- Main member of a turning boom that holds a pulley at each end for a hoist line.
- Datum: mid-length, and the underside of the plate it hangs from. That plate has M6 threads at ±115 and ±335 mm.
- Pulley blocks, 56 mm long and turned 28° to the boom, hang below the ends, centred at ±612 mm. Each has M6 threads 10 mm to either side of that centre along the boom.
- Two aluminium winch beams are welded across its underside near the middle. A brace is welded to one side at +455 mm and to the other at -455 mm.
- Worst load, at one pulley axle 90 mm below the datum: 1.14 kN down, 0.71 kN toward the middle and 0.38 kN sideways.
- Nothing may reach beyond 700 mm from the centre.
- Rain; four a year.

The load bends the boom mainly downward, so the spine is a tube stood on edge: 25 x 50 x 4 mm, in weldable 6061.

If the plate gives no help further out, the worst section away from the welds is at the inner plate bolts, where holes cut both walls. The moment is 1.14 kN x 497 mm + 0.71 kN x 65 mm = 613 N m. Divided by 4,530 mm³ that is 135 MPa, 56% of yield. Sideways, the tube alone would take 0.38 kN x 497 mm = 189 N m, another 50 MPa, and would yield beside the welds. The brace, which runs to a winch beam, props it at 455 mm. If stiff, it leaves half of 0.38 kN x 157 mm at the bolts: 30 N m, or 8 MPa over 3,790 mm³. That makes 143 MPa, 60% of yield.

Welding softens the tube: within about 25 mm of a seam it yields at about 110 MPa. The winch beams' seams reach 80 mm from the middle, so the soft metal reaches 105 mm, just short of the bolt holes. There 96% of both moments is left if they fade out at the far inner bolt: 586 N m / 6,220 mm³ + 29 N m / 3,830 mm³ = 102 MPa, 93% of the soft metal's yield. A 2.5 mm wall would carry 145 MPa there, 32% over yield, so the wall is 4 mm. Without the brace, even this wall would carry 141 MPa there. The brace and the joints to the winch beams still need a snag test.

Tightened screws would crush a hollow tube. At each bolt, the wall on the head's side has an 11.2 mm hole that admits an 11 mm sleeve, and the far wall has 6.6 mm for the screw alone. The sleeve stands on the far wall and ends flush, so the sleeves' designer is asked for eight that are 46 mm long. The designer of the end plugs is asked for two that fit the tube's 17 x 42 mm bore. The heads are below at the plate and above at the pulley blocks.

A length of 1,280 mm leaves 18 mm of tube beyond the last screws and stays inside the 700 mm radius. The tube is sawn, then drilled after welding, so that distortion does not move the holes.

The part in FreeCAD (millimetres):

```python
"""Spine, lying along y with z up. The origin is the tube's centre, 25 mm below the brief's datum."""

import FreeCAD as App
import Part
from FreeCAD import Vector

CLEAR = {3: 3.4, 4: 4.5, 5: 5.5, 6: 6.6, 8: 8.5}
TUBE_W = 25
TUBE_H = 50
TUBE_WALL = 4  # 2.5 would yield beside the winch beams' seams
CRUSH_D = 11
SPINE_LENGTH = 1280
SPINE_BOLTS = (-335, -115, 115, 335)
TIP_Y = 612
TIP_BOLT = 10
Z = Vector(0, 0, 1)
SIDES = (-1, 1)


def corners(a, b):
    return [(i * a, j * b) for i in SIDES for j in SIDES]


def hole(at, along, d, depth):
    """A drilled through hole."""
    return Part.makeCylinder(d / 2, depth, at, along)


def sleeved(y, head):
    """A bolt's way through a tube: the wall on the head's side lets the crush sleeve in."""
    return [
        hole(Vector(0, y, head * TUBE_H / 2), Z * -head, CRUSH_D + 0.2, TUBE_WALL),
        hole(Vector(0, y, -head * TUBE_H / 2), Z * head, CLEAR[6], TUBE_WALL),
    ]


def centred_bar(width, height):
    return Part.makeBox(width, SPINE_LENGTH, height, Vector(-width / 2, -SPINE_LENGTH / 2, -height / 2))


TIP_BOLTS = [y + b for y, b in corners(TIP_Y, TIP_BOLT)]
SPINE_HOLES = [h for y in SPINE_BOLTS for h in sleeved(y, -1)] + [h for y in TIP_BOLTS for h in sleeved(y, 1)]

tube = centred_bar(TUBE_W, TUBE_H).cut(centred_bar(TUBE_W - 2 * TUBE_WALL, TUBE_H - 2 * TUBE_WALL))

result = tube.cut(SPINE_HOLES)
Part.show(result)
```
